A pluggable-module port on a network card needs a metal housing that guides and shields the module and, once unlatched, pushes it out with 11.5 to 22 N, in air up to 55 °C; 400,000 a year. From the mouth (x), port centre (y) and board face (z), the module is 13.55 mm wide, 8.55 high and ends at x 47.5; a connector 11.2 wide and 5.4 high fills x 39 to 46; the outside must be 14.5 wide, z 0.45 to 9.9, for the shield springs; a separate floor closes the underside from x 7.5 to 31.2 and turns up outside the walls as far as x 29.5, its 5.1 mm latch tongue reaching the mouth. Plated 1.05 mm holes lie at x 11.6, 21.6, 31.6, 34.4, 39.1, 41.6 and 44.1 on y 7.125, at x 16.6, 26.6, 34.4, 36.6, 39.1, 44.1 and 46.6 on y -7.125, and at y 0 and ±4.8 on x 48.675.

Housing and ejector can be one strip if the strip is springy, so I use half-hard stainless 304, 0.25 mm thick, from a progressive die and nickel plated. Roof, walls and back fold round a 14 x 8.95 mm bore. Two 0.1 mm dimples in the roof steady the module, and twelve 2 mm vents let heat out.

The rear of each wall curls inward as an arm 5.4 mm high. The seated module presses both back 1 mm, for an estimated 14 N in all, to be tested. Slits free 8.5 mm of wall to bend with each arm.

The tails are 1.1 mm wide with an eye, so they spring into their holes without solder. The slits leave the last wall tails on a low strip, so the back stands on a heel of each wall and drives them home.

At the mouth the walls fold under for 7.5 mm. This closes the lower corners and leaves 0.4 mm beside the tongue.

The model, in FreeCAD:

```python
"""Cage."""

from math import cos, radians, sin
import FreeCAD as App
import Part
from FreeCAD import Vector

BORE_W, BORE_H, CAGE_L = 14, 8.95, 48.8
CAGE_T = CAGE_R = 0.25
CAGE_BEND = CAGE_T + CAGE_R
FLOOR_Z = 0.45  # floor, walls and back stand clear of the board's tracks
CAGE_W, CAGE_H = BORE_W + 2 * CAGE_T, BORE_H + 2 * CAGE_T
CAGE_TOP = FLOOR_Z + CAGE_H
WALL_L, WALL_TOP, WALL_FOOT = CAGE_L - CAGE_T, CAGE_TOP - CAGE_BEND, FLOOR_Z + CAGE_BEND
SKIRT_X = 30.5  # from here back the walls reach down to the floor's underside
VENT_D, VENT_X, VENT_STEP, VENT_Y, VENT_ROWS = 2, 12, 4.5, 4, 8
VENTS = [(VENT_X + i * VENT_STEP, y) for i in range(VENT_ROWS) for y in ((-VENT_Y, VENT_Y) if i % 2 else (0,))]
DIMPLE_X, DIMPLE_D, DIMPLE_H = 9.8, 0.6, 0.1
BACK_NECK, BACK_SLIT, BACK_SLIT_L = 11.8, 0.6, 1.3
HEEL_TOP, HEEL_PLAY = 1.8, 0.1  # the back stands on a heel of each wall, and drives its last tails home
SILL_L = 7.5  # the walls fold under at the mouth, and close its lower corners
TAIL_W = 1.1
TAIL_L = 2.4
TAIL_SHOULDER = 1.6
TAIL_NECK, TAIL_TIP, TAIL_GRIP = 0.9, 0.4, 1
NEEDLE_W, NEEDLE_L, NEEDLE_Z = 0.35, 1.3, -1.05  # the eye that lets a tail spring in its hole
WALL_TAILS = {1: [11.6, 21.6, 31.6, 34.4, 39.1, 41.6, 44.1],
              -1: [16.6, 26.6, 34.4, 36.6, 39.1, 44.1, 46.6]}
BACK_TAILS = [-4.8, 0, 4.8]
ARM_Z, ARM_W, ARM_L = 3.2, 5.4, 3
ARM_R, ARM_ANGLE, ARM_KNEE = 0.5, 59, 0.5  # two like bends, and the flat between them
ARM_X, ARM_ROOT, ARM_SLIT = 47.2, 8.5, 0.4  # where the first bend begins, and the strip of wall that springs with the arm
FLOOR_W = CAGE_W - 2 * CAGE_BEND
LATCH_W, LATCH_SLIT = 5.1, 0.4  # the widest tongue that SFP allows
LATCH_ROOT_W = 8
FLARE_X0 = 6.5
FLARE_X1 = 9.5

# rotations that stand a flat outline in its plane; the normal of XZ points to -y
XY = App.Rotation()
XZ = App.Rotation(Vector(1, 0, 0), 90)
YZ = App.Rotation(Vector(1, 1, 1), 120)


def both_sides(half):
    """Corners (x, y) of an outline that is symmetric about y = 0."""
    return [(x, -y) for x, y in half] + half[::-1]


def polar(centre, radius, angle):
    """The point at a radius and an angle about a centre."""
    return centre + Vector(radius * cos(radians(angle)), radius * sin(radians(angle)), 0)


def arc(centre, radius, start, end):
    """Edge of an arc between two angles about a centre."""
    return Part.Arc(*[polar(centre, radius, a) for a in (start, (start + end) / 2, end)]).toShape()


def polygon(corners):
    """Closed wire through flat corners."""
    return Part.makePolygon([Vector(u, v, 0) for u, v in corners + corners[:1]])


def prism(wire, height, plane, origin):
    """Solid of a flat outline, extruded along the normal of its plane."""
    solid = Part.Face(wire).extrude(Vector(0, 0, height))
    solid.Placement = App.Placement(origin, plane)
    return solid


def elbow(centre, inside, thickness, quadrant):
    """Section of a square bend: a quarter ring about its centre."""
    outside, a = inside + thickness, 90 * (quadrant - 1)
    return Part.Wire([
        Part.makeLine(polar(centre, inside, a), polar(centre, outside, a)),
        arc(centre, outside, a, a + 90),
        Part.makeLine(polar(centre, outside, a + 90), polar(centre, inside, a + 90)),
        arc(centre, inside, a + 90, a),
    ])


def tail(at, edge):
    """Corners of a press-fit tail and the shoulder that it stands on, under a wall's lower edge."""
    s, w = TAIL_SHOULDER / 2, TAIL_W / 2
    half = [(s, edge), (s, 0), (TAIL_NECK / 2, 0), (w, NEEDLE_Z + TAIL_GRIP / 2), (w, NEEDLE_Z - TAIL_GRIP / 2), (TAIL_TIP / 2, -TAIL_L)]
    return [(at - u, z) for u, z in half] + [(at + u, z) for u, z in half[::-1]]


def eye(at):
    """Outline of the eye in a tail."""
    radius, reach = NEEDLE_W / 2, (NEEDLE_L - NEEDLE_W) / 2
    top, bottom = Vector(at, NEEDLE_Z + reach, 0), Vector(at, NEEDLE_Z - reach, 0)
    return Part.Wire([
        arc(top, radius, 0, 180),
        Part.makeLine(polar(top, radius, 180), polar(bottom, radius, 180)),
        arc(bottom, radius, 180, 360),
        Part.makeLine(polar(bottom, radius, 0), polar(top, radius, 0)),
    ])


def with_eyes(corners, tails, thickness, plane, origin):
    """A plate with an eye in each of its tails."""
    plate = prism(polygon(corners), thickness, plane, origin)
    return plate.cut([prism(eye(u), thickness, plane, origin) for u in tails])


def cage_wall(side):
    """Corners (x, z) of a side wall, with its tails and the root of its kick-out arm."""
    slit = ARM_X - ARM_ROOT
    corners = [(0, WALL_TOP), (0, WALL_FOOT), *[c for x in WALL_TAILS[side] if x < SKIRT_X for c in tail(x, WALL_FOOT)],
               (SKIRT_X, WALL_FOOT), (SKIRT_X, FLOOR_Z), *[c for x in WALL_TAILS[side] if x > SKIRT_X for c in tail(x, FLOOR_Z)]]
    low, high = ARM_Z, ARM_Z + ARM_W
    corners += [(CAGE_L, FLOOR_Z), (CAGE_L, HEEL_TOP), (WALL_L, HEEL_TOP)]
    return corners + [(WALL_L, low - ARM_SLIT), (slit, low - ARM_SLIT), (slit, low), (ARM_X, low), (ARM_X, high),
                      (slit, high), (slit, high + ARM_SLIT), (WALL_L, high + ARM_SLIT), (WALL_L, WALL_TOP)]


def cage_roof():
    """Corners (x, y) of the roof, slit beside the back's bend."""
    w, n, slit = CAGE_W / 2 - CAGE_BEND, BACK_NECK / 2, CAGE_L - BACK_SLIT_L
    return both_sides([(0, w), (WALL_L, w), (WALL_L, n + BACK_SLIT), (slit, n + BACK_SLIT), (slit, n), (CAGE_L - CAGE_BEND, n)])


def cage_back():
    """Corners (y, z) of the back wall."""
    w, n, shoulder = CAGE_W / 2, BACK_NECK / 2, WALL_TOP - BACK_SLIT
    half = [(n, WALL_TOP), (n, shoulder), (w, shoulder), (w, HEEL_TOP), (BORE_W / 2 - HEEL_PLAY, HEEL_TOP), (BORE_W / 2 - HEEL_PLAY, FLOOR_Z)]
    return [(-y, z) for y, z in half] + [c for y in BACK_TAILS for c in tail(y, FLOOR_Z)] + half[::-1]


def beside_tongue(x):
    """y of the outer edge of the slit beside the tongue's flare."""
    return LATCH_SLIT + (LATCH_W + (LATCH_ROOT_W - LATCH_W) * (x - FLARE_X0) / (FLARE_X1 - FLARE_X0)) / 2


SILL = [(0, FLOOR_W / 2), (0, beside_tongue(FLARE_X0)), (FLARE_X0, beside_tongue(FLARE_X0)), (SILL_L, beside_tongue(SILL_L)), (SILL_L, FLOOR_W / 2)]

t, r = CAGE_T, CAGE_R
roof = prism(polygon(cage_roof()), t, XY, Vector(0, 0, CAGE_TOP - t))
roof = roof.cut([Part.makeCylinder(VENT_D / 2, t, Vector(x, y, CAGE_TOP - t)) for x, y in VENTS])

# two dimples that steady the module
for y in (-VENT_Y, VENT_Y):
    dimple = Part.makeCone(DIMPLE_D / 2, DIMPLE_D / 2 + DIMPLE_H, DIMPLE_H, Vector(DIMPLE_X, y, CAGE_TOP - DIMPLE_H))
    roof = roof.fuse(dimple.translated(Vector(0, 0, -t))).cut(dimple)

parts = []
for side in (-1, 1):
    top_bend = prism(
        elbow(Vector(side * (CAGE_W / 2 - CAGE_BEND), WALL_TOP, 0), r, t, 1 if side > 0 else 2),
        WALL_L, YZ, Vector(0, 0, 0)
    )
    wall = with_eyes(cage_wall(side), WALL_TAILS[side], -side * t, XZ, Vector(0, side * BORE_W / 2, 0))
    foot_bend = prism(
        elbow(Vector(side * FLOOR_W / 2, WALL_FOOT, 0), r, t, 4 if side > 0 else 3),
        SILL_L, YZ, Vector(0, 0, 0)
    )
    sill = prism(polygon([(x, side * y) for x, y in SILL]), t, XY, Vector(0, 0, FLOOR_Z))
    parts += [top_bend, wall, foot_bend, sill]

# kick-out arms: the module's end presses them back, and they keep its post against the catch until the latch lets go
outer, a = ARM_R + t, ARM_ANGLE
heel = Vector(ARM_X, -CAGE_W / 2 + outer, 0)  # centres of the two bends
knee = polar(heel, ARM_KNEE, a)
tip = polar(knee, ARM_L, 2 * a)
root_outer = Vector(ARM_X - ARM_SLIT, -CAGE_W / 2, 0)
root_inner = Vector(ARM_X - ARM_SLIT, -BORE_W / 2, 0)
arm_outline = Part.Wire([
    Part.makeLine(root_outer, polar(heel, outer, -90)),
    arc(heel, outer, -90, a - 90),
    Part.makeLine(polar(heel, outer, a - 90), polar(knee, outer, a - 90)),
    arc(knee, outer, a - 90, 2 * a - 90),
    Part.makeLine(polar(knee, outer, 2 * a - 90), polar(tip, outer, 2 * a - 90)),
    Part.makeLine(polar(tip, outer, 2 * a - 90), polar(tip, ARM_R, 2 * a - 90)),
    Part.makeLine(polar(tip, ARM_R, 2 * a - 90), polar(knee, ARM_R, 2 * a - 90)),
    arc(knee, ARM_R, 2 * a - 90, a - 90),
    Part.makeLine(polar(knee, ARM_R, a - 90), polar(heel, ARM_R, a - 90)),
    arc(heel, ARM_R, a - 90, -90),
    Part.makeLine(polar(heel, ARM_R, -90), root_inner),
    Part.makeLine(root_inner, root_outer),
])
arm = Part.Face(arm_outline).extrude(Vector(0, 0, ARM_W))
mirrored_arm = arm.mirror(Vector(0, 0, 0), Vector(0, 1, 0))
parts += [arm.translated(Vector(0, 0, ARM_Z)), mirrored_arm.translated(Vector(0, 0, ARM_Z))]

back_bend = prism(
    elbow(Vector(CAGE_L - CAGE_BEND, WALL_TOP, 0), r, t, 1),
    BACK_NECK, XZ, Vector(0, BACK_NECK / 2, 0)
)
back = with_eyes(cage_back(), BACK_TAILS, t, YZ, Vector(WALL_L, 0, 0))
parts += [back_bend, back]

result = roof.multiFuse(parts).removeSplitter()
Part.show(result)
```
